A small solenoid valve hangs beside a round air cylinder, and this piece carries it. Heights are from the top of a plastic washer, 28 mm across, on which the piece rests.

- It turns by hand round a 21.7 mm hub.
- The cylinder above is 37.8 mm across, with its underside at 3.5 mm and a 2.5 mm corner radius. A rubber ring in that underside, in a groove 25.5 to 30.9 mm across, presses the piece down.
- The solenoid valve's back is a flat face 22.5 mm from the hub's axis.
- Two 4-40 screws pass through it, 0.5 mm to the right of the axis at 6.8 mm and 2.0 mm to the right at 18.8 mm. They stand out 2.7 mm behind that face.
- A 100 N push, outwards or inwards, acts 53.8 mm up and must leave no bend.
- Indoors, up to 50 °C. 5,000 a year.

The job is a flat ring with an upright tab, so one piece of 316 sheet, stamped and bent once, does it.

The push sets the thickness. At the lower screw hole it bends the tab by 100 × 47 = 4,700 N mm. The tab is 21 mm wide, less the hole, and 3 mm thick, which gives about 170 MPa. A 2.5 mm sheet would see some 250 MPa, above the 205 MPa of annealed 316.

Three millimetres also fits under the cylinder with 0.5 mm to spare, and gives the screws' 2.7 mm a full thread without nuts. The bend's inner radius is one thickness. It curves round the cylinder's corner and leaves 0.6 mm between tab and cylinder.

The ring's bore is 22 mm, loose enough to turn on the hub. The lower hole reaches slightly into the end of the bend, so both holes are drilled and tapped after bending.

CAD program (build123d, mm):

```python
"""Bracket."""

from build123d import *

BREAK = 0.3
SCREW_THREAD = 2.85, 0.635  # 4-40 UNC
LEDGE_Z = 28.1
FOIL = 0.1
PLIES = 2
BONNET_H = 3
BONNET_Z = LEDGE_Z + PLIES * FOIL
NUT_H = 15.4
NUT_DEEP = 8
RING_BORE = 22
WASHER_T = 0.8
SHEET = 3
TAB_LEFT, TAB_RIGHT, TAB_H, TAB_R, RING_FLAT, TAB_ROOT_R = -7, 14, 23, 2, 14.8, 1.5
NUT_Z = BONNET_Z + BONNET_H - NUT_DEEP
BRACKET_Z = NUT_Z + NUT_H + WASHER_T
ACTUATOR_D = 37.8
PILOT_X, PILOT_Y, PILOT_Z = -2.8, -27.5, 42.3
PILOT_T = 10
PILOT_HOLES = [(3.3, 4), (4.8, 16)]
TAB_Y = PILOT_Y + PILOT_T / 2
TAB_HOLES = [(PILOT_X + x, PILOT_Z + z - BRACKET_Z) for x, z in PILOT_HOLES]
CUT = Mode.SUBTRACT

bend_y = TAB_Y + 2 * SHEET
with BuildPart() as bracket:
    with BuildSketch() as ring:
        Circle(ACTUATOR_D / 2)
        split(bisect_by=Plane.XZ.offset(RING_FLAT), keep=Keep.BOTTOM)
        with Locations((TAB_LEFT, 0)):
            Rectangle(TAB_RIGHT - TAB_LEFT, -bend_y, align=(Align.MIN, Align.MAX))
        fillet(ring.vertices().filter_by_position(Axis.Y, bend_y + BREAK, -RING_BORE / 2), TAB_ROOT_R)
        Circle(RING_BORE / 2, mode=CUT)
    extrude(amount=SHEET)
    # The tab is bent up behind the pilot
    revolve(bracket.faces().sort_by(Axis.Y)[0], Axis((0, bend_y, 2 * SHEET), (-1, 0, 0)), 90)
    extrude(bracket.faces().sort_by(Axis.Z)[-1], TAB_H - 2 * SHEET)
    fillet(bracket.edges().filter_by(Axis.Y).group_by(Axis.Z)[-1], TAB_R)
    with BuildSketch(Plane.XZ.offset(-TAB_Y)), Locations(*TAB_HOLES):
        Circle(SCREW_THREAD[0] / 2)
    extrude(amount=-SHEET, mode=CUT)

result = bracket.part
```
